- Covers the outside of a swinging gripper jaw, so that loose sack ends and neighbouring sacks don't catch behind its arms.
- Datum: top outer edge of the jaw's tine bar; "in" is toward the gripper's middle.
- Bar: outer face 30 high, 540 long, with M5 threads 15 below the datum at ±120 and ±260 from its middle.
- Two swing arms rise from the bar to a shaft 75 in and 100 up. Their outer edge stands 1 in up to 24 above the datum, then slopes to 51 in at 85 up; their hubs stand out 24 from the shaft's axis.
- Bearing blocks at the shaft's ends stand 548 apart. The jaw swings 60° between them.
- It rubs on sacks of food grain.
- Two to a gripper, 300 a year.

Sacks rub on this part all day, and paint would wear off into the grain, so it is bare stainless 304. Only sacks brush against it, so 2 mm sheet is enough, laser-cut and folded once.

The sheet lies flat on the bar's outer face and goes straight up to 24 above its top, just outside the arms. There it bends in by 25°, less steeply than the arms do, and ends 36 in at the height of the shaft. At that edge it clears the arms' hubs by 15. The slope lets a sack slide off, and the bend stiffens the long free edge.

It is 540 long, like the bar, which leaves 4 to each bearing block as the jaw swings. Below the bar it runs on for 20, over the roots of the tines. Four M5 button screws hold it, with low heads that don't snag.

Square corners, and the sharp edges that the laser leaves, would both catch and cut sacks. So its four corners are rounded to 5, and all edges are deburred and blunted while the sheet is still flat.

CAD program (CadQuery, mm):

```python
"""Baffle. The origin is the brief's datum, at the middle of the bar's length; x points out, y up and z along the bar."""

import math
import cadquery as cq

CLEAR = {5: 5.5, 6: 6.6, 8: 9, 10: 11, 12: 13.5, 16: 17.5}  # ISO 273, medium
K_RADIUS = 1.25  # inside bend radius over thickness
TINE_BAR = 30
TINE_BAR_L = 540
BAFFLE_T, BAFFLE_PATH, BAFFLE_SCREWS = 2, ((0, -50), (0, 24), (-36, 100)), (-260, -120, 120, 260)
BAFFLE_CORNER = 5  # radius of the sheet's four corners, which sacks rub on

# The section's outer face lies one thickness out from the path
foot, bend, top = BAFFLE_PATH
lean = math.atan2(bend[0] - top[0], top[1] - bend[1])
outer_foot = (foot[0] + BAFFLE_T, foot[1])
outer_bend = (bend[0] + BAFFLE_T, bend[1] + BAFFLE_T * math.tan(lean / 2))
outer_top = (top[0] + BAFFLE_T * math.cos(lean), top[1] + BAFFLE_T * math.sin(lean))
radius = K_RADIUS * BAFFLE_T

# All edges are deburred and blunted before folding
baffle = (
    cq.Workplane("XY", origin=(0, 0, -TINE_BAR_L / 2))
    .polyline([foot, outer_foot, outer_bend, outer_top, top, bend])
    .close()
    .extrude(TINE_BAR_L)
)

# the shortest edges cross the sheet's thickness at its corners
baffle = baffle.edges(cq.selectors.LengthNthSelector(0)).fillet(BAFFLE_CORNER)

# The bend, inside and outside
baffle = baffle.edges(cq.selectors.NearestToPointSelector((*bend, 0))).fillet(radius)
baffle = baffle.edges(cq.selectors.NearestToPointSelector((*outer_bend, 0))).fillet(radius + BAFFLE_T)

# Screw holes
result = (
    baffle.copyWorkplane(cq.Workplane("YZ", origin=(BAFFLE_T, 0, 0)))
    .pushPoints([(-TINE_BAR / 2, z) for z in BAFFLE_SCREWS])
    .hole(CLEAR[5], BAFFLE_T)
)
```
